A 19-inch panel closes the lower front of an electrical cabinet, set back between the two front posts. The posts stand too far apart for it, so a part on each side has to bridge the difference. Sizes in mm from the cabinet's middle and the panel's mid-height.

- Post: x 260 to 300. Its rear face has a slot at x 280 that takes M4 nuts.
- Panel: 482.6 wide, 159 high, 2 thick, 1.2 kg. Its holes of 5.5 are 465 apart across and 101.6 apart in height. Its back lies level with the posts' rear faces.
- The panel comes off from the front, with nobody reaching behind it.
- No opening may remain beside the panel, as live terminals lie behind.
- Room behind the posts: up to x 300 at the side cover, 83 up to the next panel, 81 down to the floor tray.
- Left and right, 60 pieces a year.

Between panel and post a gap of 18.7 mm stays open on each side. A flat strip behind both closes it and carries the panel as well.

The strip is 70 mm wide, from x 222 to 292. It laps 19 mm behind the panel and 32 behind the post. At 159 mm it is as high as the panel, so the gap is covered from end to end.

Two holes of 4.5 mm at x 280 take M4 screws into nuts in the post's slot. Two at x 232.5 are tapped M5, so the panel's screws go in from the front and need no nuts behind. This thread decides the thickness: 3 mm give it nearly four turns, which is ample for a panel of 12 N on four screws.

The strip is flat and its holes lie evenly about mid-height. Turned half round in its own plane, the same piece fits the other side, with the same face to the rear.

It is cut by laser from steel sheet, tapped and powder-coated, with no folds.

Coated all over, it would cut the steel panel off from earth, with live terminals behind. So the M5 threads are plugged for coating, and the rear face is masked 10 mm across round each 4.5 hole, where the M4 heads sit. The nuts in the slot are a kind with ribs, which bite through the post's anodising. The panel needs bare seats under its M5 heads too, or the path to earth ends at its paint: its designer is asked to mask the front 12 mm across round each 5.5 hole, for heads of 9.5.

The part in FreeCAD (millimetres):

```python
"""Rack strip, as it sits on the right, seen from the front.

The origin is the strip's middle, 257 from the cabinet's middle and at the panel's mid-height.
y points up and z to the front; z = 0 is the face that lies on post and panel.
Powder-coated, except in the M5 threads and 10 across round each 4.5 hole on the rear face: these earth the panel.
"""

import FreeCAD as App
import Part
from FreeCAD import Vector

CLEAR = {3: 3.4, 4: 4.5, 5: 5.5, 6: 6.6, 8: 9, 10: 11}
PROFILE = 40
HALF = PROFILE / 2
CAB_W = 600
POST_X = CAB_W / 2 - HALF
STRIP_T = 3
SHEET_R = 2
RACK_H = 159
RACK_HOLES = (465, 101.6)
STRIP_W, STRIP_X = 70, 257

strip = Part.makeBox(STRIP_W, RACK_H, STRIP_T, Vector(-STRIP_W / 2, -RACK_H / 2, -STRIP_T))
corners = [e for e in strip.Edges if e.BoundBox.ZLength > STRIP_T / 2]
strip = strip.makeFillet(SHEET_R, corners)

holes = []
for y in (-RACK_HOLES[1] / 2, RACK_HOLES[1] / 2):
    for x, d in ((POST_X - STRIP_X, CLEAR[4]), (RACK_HOLES[0] / 2 - STRIP_X, 5)):
        holes.append(Part.makeCylinder(d / 2, STRIP_T + 2, Vector(x, y, -STRIP_T - 1)))
strip = strip.cut(holes)

result = strip
Part.show(result)
```
